A steel slide travels 467 mm inside a steel beam and is pressed up against the beam's top. The part wanted is the replaceable bearing between them.

- It sits in an open-sided pocket of the slide, 202.4 mm long and 7 mm deep. The pocket's two inner corners have R10, and its floor meets the walls with R3.
- From the pocket's floor to the beam's track: 8.5 mm. From its inner wall to the beam's side wall: 23 mm.
- The beam's inside corner has an 8 mm radius, which starts 15 mm from the pocket's inner wall.
- An M4 tapped hole in the floor, at mid-length, 10 mm from the inner wall.
- Load: 25 kN at a stall, sliding on greased bare steel.
- Outdoors, hot and damp at times.
- Four a machine, 8,000 a year.

PA6 runs well on greased steel and wears in place of the beam. The liner is sawn from bevelled strip and then milled. It measures 200 × 22.5 × 8 mm, so it has 0.5 mm of play to the track and to the side wall. The 1.2 mm left at each end is for swelling in damp heat.

A 6 mm bevel along the outer edge clears the beam's corner radius, all but its first 1.5 mm, where the liner beds in. With the slide pressed up, the bevel's lower edge has only 0.25 mm to the radius, so it beds in there too when the slide runs over to that side. The inner corners are rounded to R10 like the pocket's. The back is chamfered 3 mm along the floor's R3, so that the liner lies flat.

With 15 mm of flat track against it, the mean pressure at a stall is about 25,000 / 2,850 = 9 MPa. The ends take more and bed in first.

The screw stands in a slot with 2 mm of freedom each way, so the pocket's ends carry the drag. A recess leaves 3 mm of plastic under the head and keeps a 3.1 mm high head 1.9 mm below the running face.

The part in OpenSCAD (millimetres):

```openscad
// Top liner. It lies straight on the pocket's floor, so its back is chamfered to clear the floor's radius.

$fn = 96;

BEAM_W = 116;
BEAM_T = 8;
WALL_Y = BEAM_W / 2 - BEAM_T;  // inside of the beam's walls
LINER_L = 200;
LINER_T = 8;
LINER_CHAMFER = 6;
LINER_PLAY = 0.5;
POCKET_Y = 27;
POCKET_R = 10;
FLOOR_R = 3;
LINER_SCREW_Y = 10;
LINER_SEAT = 3;
// the screw stands in a slot, so that the pocket's ends take the drag
SLOT_L = 3;
SLOT_W = 5;
RECESS_W = 10;
LINER_W = WALL_Y - LINER_PLAY - POCKET_Y;
LINER_SECTION = [
    [0, 0],
    [LINER_W, 0],
    [LINER_W, LINER_T - LINER_CHAMFER],
    [LINER_W - LINER_CHAMFER, LINER_T],
    [0, LINER_T]
];
eps = 0.01;

// Round post with a chamfered foot
module post() {
    cylinder(r1 = POCKET_R - FLOOR_R, r2 = POCKET_R, h = FLOOR_R);
    translate([0, 0, FLOOR_R])
        cylinder(r = POCKET_R, h = LINER_T - FLOOR_R + eps);
}

// Rounded ends and chamfered back; it runs past the outer edge, which stays sharp
module outline() {
    hull()
        for (x = [-1, 1], y = [POCKET_R, LINER_W + POCKET_R])
            translate([x * (LINER_L / 2 - POCKET_R), y, 0])
                post();
}

// Slot of width w, from height z up through the top
module slot(w, z) {
    translate([0, LINER_SCREW_Y, z])
        linear_extrude(LINER_T - z + eps)
            hull()
                for (x = [-1, 1])
                    translate([x * SLOT_L / 2, 0])
                        circle(d = w);
}

// Origin on its back, in the middle of its inner edge; the chamfer clears the beam's bend.
module liner() {
    difference() {
        intersection() {
            rotate([90, 0, 90])
                linear_extrude(LINER_L + 2 * eps, center = true)
                    polygon(LINER_SECTION);
            outline();
        }
        slot(SLOT_W, -eps);
        slot(RECESS_W, LINER_SEAT);
    }
}

liner();
```
